A cable chain follows a moving saddle, and its end bracket needs something to be screwed to. Datum: x from the saddle's middle, y from the axis of the beam that it runs along, z from the saddle's flat top.

- The chain lies on its side and runs along x. It fills z = 13 to 43 and y = -18.5 to -3.5.
- Its bracket has a flat back at y = -3.5, with M3 holes at (x, z) = (-9, 20.5), (2, 28) and (-9, 35.5). The bracket is 2.5 thick there.
- The saddle offers two M3 threads at x = ±10, y = 7.5. Its top reaches from y = -27 to 32 and is 56 long.
- If the chain snags, the drive pulls with up to 100 N along x at z = 28.
- Screws must be reachable with the chain in place.
- Outdoors, wet; 60 a year.

A snagged chain pulls along x, so the upright is a plate that stands edge-on to that pull. It is 34 wide, 4 thick and 44 high, milled from 6061 with its foot in one piece. The bending is 100 x 28 = 2.8 N m. Over a modulus of 4 x 34² / 6 = 771 mm³ that is under 4 MPa.

The foot reaches both ways. Behind the upright it is 5 thick and takes the two saddle screws, clear of the chain. In front a 3 mm toe runs 16.5 under the chain, so the post cannot lean forward with it. The toe stays 10 below the chain.

The chain's three screws are tapped right through the 4 mm plate, so no nuts are needed behind. The corners between foot and upright have radii of 6 and 3.2 mm, which a cutter leaves anyway and which stiffen the bend.

The part in OpenSCAD (millimetres):

```openscad
// Chain post. Here z counts from the beam's axis, so the saddle's flat top lies at z = 34; x and y are the brief's.

$fn = 96;
eps = 0.01;

SCREW_D = 3;
CLEARANCE = 3.4;  // ISO 273, medium

SADDLE_Z = [-22, 34];
POST_W = 34;
POST_FOOT = [-20, 13, 5];
POST_T = 4;
CHAIN_T = 15;
CHAIN_Z = [47, 77];
CHAIN_Y = -11;
CHAIN_X = 12;
CHAIN_SPOTS = [[-21, 7.5], [-10, 0], [-21, -7.5]];  // screws from the first pivot and from the chain's middle
POST_Y = CHAIN_Y + CHAIN_T / 2;
POST_SCREWS = [for (x = [-10, 10]) [x, 7.5]];

base = SADDLE_Z[1];
front = POST_FOOT[0];
back = POST_FOOT[1];
thick = POST_FOOT[2];

// Points of a clockwise quarter circle.
function quarter(centre, r, start, steps = $fn / 4) =
    [for (i = [0:steps]) let (a = start - 90 * i / steps) centre + r * [cos(a), sin(a)]];

// The post's side view, in (y, z).
module profile() {
    polygon(concat(
        [[front, base], [back, base], [back, base + thick]],
        quarter([POST_Y + POST_T + 3.2, base + thick + 3.2], 3.2, 270),
        [[POST_Y + POST_T, CHAIN_Z[1] + 1], [POST_Y, CHAIN_Z[1] + 1]],
        quarter([POST_Y - 6, base + 3 + 6], 6, 0),
        [[front, base + 3]]
    ));
}

// Clearance holes through the foot.
module post_holes() {
    for (p = POST_SCREWS)
        translate([p[0], p[1], base - eps])
            cylinder(d = CLEARANCE, h = thick + 2 * eps);
}

// Tapped holes through the upright.
module chain_holes() {
    for (p = CHAIN_SPOTS)
        translate([CHAIN_X + p[0], POST_Y + POST_T + eps, (CHAIN_Z[0] + CHAIN_Z[1]) / 2 + p[1]])
            rotate([90, 0, 0])
                cylinder(d = SCREW_D, h = POST_T + 2 * eps);
}

module post() {
    difference() {
        rotate([90, 0, 90])
            linear_extrude(height = POST_W, center = true)
                profile();
        post_holes();
        chain_holes();
    }
}

post();
```
